This fixed pin carries the roller that holds up the middle of a vehicle's top track run. One sits on each side, 200 a year in all.

- It stands between two 5 mm steel plates, 70 mm apart, with reamed 13 mm holes.
- The roller turns on two ball bearings with 20 mm bores. They are pushed on by hand, with spacers that fill the rest of the gap.
- The track presses on the roller with up to 250 N at full drive.
- The pin must also hold the plates at their distance and let either one be taken off alone.
- Wet mud reaches it.

The bearings set the diameter, not the load: 250 N in the middle of a 70 mm span gives under 6 MPa in a 20 mm pin. So plain C45 is enough, turned and left unhardened, as only still inner rings sit on it.

The seat is 19.96 mm, for a push fit by hand, and exactly 70 mm long. Its end faces are the shoulders that keep the plates apart.

A 12.96 mm spigot at each end enters the plate's reamed hole and carries the load, so the screws don't work in shear. The spigot is 4.5 mm long in a 5 mm plate. The screw's head therefore clamps the plate and not the pin.

Each end is tapped M8, 19 mm deep, so either plate comes off by itself. Zinc plating, 8 µm thick, keeps rust off. It covers the bearing seat too, since wet mud would rust bare steel fast to the inner rings. The coat adds only 0.016 mm to the diameter, and the seat has 0.04 mm of play in the bearings to take it.

CAD program (CadQuery, mm):

```python
"""Roller pin."""

import cadquery as cq

SLIP = 0.04
B6204 = (20, 47, 14)
FRAME_GAP = 70
SPIGOT_D = 13
SPIGOT_L = 4.5
PIN_THREAD = 19
CORE = {6: 5, 8: 6.8, 10: 8.5}  # tap drills


def tapped_hole(d, depth, drilled):
    """A tapped hole down from z = 0, with its chamfer and the tap drill's hole beyond."""
    r, core = d / 2, CORE[d] / 2
    return (
        cq.Workplane("XZ")
        .polyline([(0, 0), (r + 0.5, 0), (r, -0.5), (r, -depth), (core, -depth), (core, -drilled), (0, -drilled)])
        .close()
        .revolve(360, (0, 0), (0, 1))
    )


d = B6204[0] - SLIP
gap = FRAME_GAP

end = gap / 2 + SPIGOT_L
body = cq.Workplane("XY").circle(d / 2).extrude(gap / 2, both=True).faces("<Z or >Z").edges().chamfer(0.5)
spigots = cq.Workplane("XY").circle((SPIGOT_D - SLIP) / 2).extrude(end, both=True).faces("<Z or >Z").edges().chamfer(0.5)
hole = tapped_hole(8, PIN_THREAD, PIN_THREAD + 4).translate((0, 0, end))

result = body.union(spigots).cut(hole).cut(hole.mirror("XY"))
```
